A manipulator's platform carries a dummy spindle: it cuts nothing, but holds a tool stub where a real spindle would. Datum: the platform's underside; the axis is vertical.
- Platform bore: 60 mm, open from below. The upper part of the bore is taken; 18 mm are free.
- An M10 screw comes down the axis from above and pulls the spindle up; its tip ends 6 mm below the datum.
- Tool stub: shank 16 mm in diameter and 24 mm long, with a flat for an M4 set screw 5 mm from its shoulder. It adds 55 mm of length.
- The tool's tip must lie 170 mm below the datum.
- A hand may push the tip sideways with 200 N.
- The stub is changed by hand. One a year.

The tip lies at 170 mm and the stub takes 55, so the body is 115 mm long. It is turned from C45 in three steps: 68 mm diameter for 79 mm, 56 for 26 and 32 for the last 10.

A pilot of 60 mm diameter and 8 mm length centres it in the platform. The 68 mm body leaves a 4 mm shoulder that seats against the underside. A push at the tip gives 200 x 0.17 = 34 N m. Over the shoulder's 34 mm radius the M10 screw must hold 1 kN, which is little for it. Its thread is 20 mm deep, so the screw's 14 mm never bottom.

The stub's socket is 16 mm in diameter and 26 mm deep, 2 mm more than the shank, so the stub seats on its shoulder. The M4 thread crosses the 32 mm nose at mid-length, where the wall is 8 mm thick.

The part in CadQuery (millimetres):

```python
"""Spindle."""

import math
import cadquery as cq

EDGE = 0.5  # lead-in chamfer
PILOT = 0.04
PITCH = {4: 0.7, 5: 0.8, 6: 1, 8: 1.25, 10: 1.5, 25: 1.5}
TAP_DRILL = {4: 3.3, 5: 4.2, 6: 5, 8: 6.8, 10: 8.5}
REGISTER_D = 60
REGISTER_L = 8
SPINDLE_STEPS = ((68, 79), (56, 26), (32, 10))  # diameter and length, from the platform down
TOOL_SHANK_D = 16
TOOL_SHANK_L = 24
TOOL_SET_Z = -5
SPINDLE_L = sum(length for _, length in SPINDLE_STEPS)
TAPPED = {"cover": 12, "cap": 14, "collar": 12, "key": 17, "bracket": 14, "block": 16, "plug": 10, "neck": 14, "pin": 12, "lug": 20, "lid": 18, "nipple": 8, "fixture": 10, "side": 8, "top": 17, "draw": 20, "rod": 22}
SPINDLE_EDGE = 1  # chamfer of the outer corners


def drilled_for(size, depth):
    """Depth of the tap drill for a blind thread."""
    return depth + math.ceil(3 * PITCH[size])


register_r = (REGISTER_D - PILOT) / 2
r1, r2, r3 = (d / 2 for d, _ in SPINDLE_STEPS)
z1 = -SPINDLE_STEPS[0][1]
z2 = z1 - SPINDLE_STEPS[1][1]
c = SPINDLE_EDGE

# Half section, from the top down
spindle = (
    cq.Workplane("XZ")
    .polyline([
        (0, REGISTER_L),
        (register_r - c, REGISTER_L),
        (register_r, REGISTER_L - c),
        (register_r, 0),
        (r1 - c, 0),
        (r1, -c),
        (r1, z1 + c),
        (r1 - c, z1),
        (r2, z1),
        (r2, z2 + c),
        (r2 - c, z2),
        (r3, z2),
        (r3, -SPINDLE_L + c),
        (r3 - c, -SPINDLE_L),
        (0, -SPINDLE_L),
    ])
    .close()
    .revolve(360, (0, 0, 0), (0, 1, 0))
)

# Draw thread in the top
spindle = (
    spindle.faces(">Z").workplane(origin=(0, 0, 0))
    .hole(TAP_DRILL[10], drilled_for(10, TAPPED["draw"]))
    .faces(">Z").workplane(origin=(0, 0, 0))
    .hole(10, TAPPED["draw"])
)

# Tool shank bore, with a chamfer at its mouth
spindle = (
    spindle.faces("<Z").workplane(origin=(0, 0, 0))
    .hole(TOOL_SHANK_D, TOOL_SHANK_L + 2)
    .faces("<Z").edges(cq.selectors.RadiusNthSelector(0))
    .chamfer(EDGE)
)

# Radial hole into the shank bore
radial_hole = (
    cq.Workplane("YZ", origin=(0, 0, -SPINDLE_L - TOOL_SET_Z))
    .circle(4 / 2)
    .extrude(SPINDLE_STEPS[-1][0])
)

result = spindle.cut(radial_hole)
```
